Where each leg of the drone meets its lower cross tube, a pair of flat pieces, one on each face, keeps the angle. Design one; all eight on the aircraft are alike.

Datum: the middle of the cross tube's collar, x outboard, z up. The collar is 32 x 54 mm, with M4 threads at x = ±8.5, z = ±22. The leg's sleeve is 80 mm long and 54 across, with its middle at x = 59.3, z = -14.3, and leans 10 degrees, foot outward. It has M4 threads at 0 and ±27 mm along the leg, 22 mm either side of its axis. Both faces are flush. The M4 x 10 screws need 7 mm of thread.

The worst push is 250 N sideways on the foot, at the ground, 118 mm below the sleeve's middle. Wet grass and mud. 400 a year.

The push makes 250 N × 118 mm = 29.5 N m at the sleeve, 14.75 for each gusset. Spread over the sleeve's six screws, the farthest takes about 88 N, plus 21 of direct load. On a 3 mm sheet that is 9 MPa under an M4 screw, and about 17 at the collar's four, which stand closer together. Between collar and sleeve the plate is 62 mm deep, its middle is 134 mm above the ground, and it bends with 9 MPa. Phenolic laminate carries about 100, so it is ample, light and doesn't corrode.

The 3 mm also leaves the M4 x 10 screws their 7 mm of thread. The outline covers both faces: it ends flush with the collar's inner end and the sleeve's foot, and stands 1.5 mm over the sleeve's long sides.

All corners have a 2 mm radius, including the inner one under the cross tube, so a 3 mm cutter can rout outline and ten holes from sheet.

CAD program (build123d, mm):

```python
"""Leg gusset, drawn flat: x runs outboard from the aircraft's middle and y is the height above the floor, so the middle of the cross tube's collar lies at (279, 132)."""

import math
from functools import cache
from build123d import *

CLEAR = {3: 3.4, 4: 4.5, 5: 5.5, 6: 6.6}
PLATE = 3
TRESTLE_GAP = 40
BRACE_Z = 132
COLLAR_L = 32
COLLAR_H = 54
COLLAR_BOLT_X = 8.5
COLLAR_BOLT_Z = 22
BRACE_COLLAR_X = 279
LEG_X, LEG_Z, LEG_LEAN = 307, 295, 10  # a point on the leg's axis, from which LEG_SLEEVE_AT runs down, and the lean in degrees
LEG_SLEEVE_AT = 180
LEG_SLEEVE_L, LEG_SLEEVE_PITCH = 80, 27
GUSSET_TOP, GUSSET_LOW, GUSSET_RIM, GUSSET_R = 165, 103, 1.5, 2
BOTH = (1, -1)
Y = Vector(0, 1, 0)


def facing(point, way):
    """A place whose z points out of the work."""
    return Location(Plane(origin=point, z_dir=way))


def turned(point, angle):
    return tuple(Vector(point).rotate(Axis.Z, angle))[:2]


def on_leg(down, out):
    """x and z of a point of the right leg."""
    return tuple(Vector(LEG_X, LEG_Z) + Vector(turned((out, -down), LEG_LEAN)))[:2]


def rounded_outline(points):
    """A polygon of (x, y, corner radius)."""
    with BuildSketch() as outline:
        Polygon(*[p[:2] for p in points], align=None)
        for radius in sorted({p[2] for p in points}):
            fillet([v for v in outline.vertices() if any(p[2] == radius and math.dist(p[:2], (v.X, v.Y)) < 0.01 for p in points)], radius)
    return outline.sketch


def side_holes(stations):
    return [facing((x, side * TRESTLE_GAP / 2, z * COLLAR_BOLT_Z), side * Y) for side in BOTH for z in BOTH for x in stations]


COLLAR_HOLES = side_holes((-COLLAR_BOLT_X, COLLAR_BOLT_X))
LEG_SLEEVE_HOLES = side_holes((-LEG_SLEEVE_PITCH, 0, LEG_SLEEVE_PITCH))
LEG = Pos(LEG_X, 0, LEG_Z) * Rot(0, 90 - LEG_LEAN, 0)
BRACE_COLLAR, LEG_SLEEVE = Pos(BRACE_COLLAR_X, 0, BRACE_Z), LEG * Pos(LEG_SLEEVE_AT, 0, 0)
GUSSET_HOLES = [BRACE_COLLAR * h for h in COLLAR_HOLES] + [LEG_SLEEVE * h for h in LEG_SLEEVE_HOLES]


def in_front(holes):
    return [(h.position.X, h.position.Z) for h in holes if h.position.Y < 0]


def pierced(outline, holes, thickness=PLATE):
    """A flat plate with its round holes, {diameter: centres}."""
    with BuildPart() as plate:
        with BuildSketch():
            add(outline)
            for diameter, centres in holes.items():
                with Locations(*centres):
                    Circle(diameter / 2, mode=Mode.SUBTRACT)
        extrude(amount=thickness)
    return plate.part


@cache
def make_leg_gusset():
    half, foot, start = COLLAR_H / 2 + GUSSET_RIM, LEG_SLEEVE_AT + LEG_SLEEVE_L / 2, BRACE_COLLAR_X - COLLAR_L / 2
    edge = lambda z, side: (LEG_X + (LEG_Z - z) * math.tan(math.radians(LEG_LEAN)) + side * half / math.cos(math.radians(LEG_LEAN)), z)
    points = [(start, GUSSET_TOP), (start, GUSSET_LOW), edge(GUSSET_LOW, -1), on_leg(foot, -half), on_leg(foot, half), edge(GUSSET_TOP, 1)]
    return pierced(rounded_outline([(*p, GUSSET_R) for p in points]), {CLEAR[4]: in_front(GUSSET_HOLES)})


result = make_leg_gusset()
```
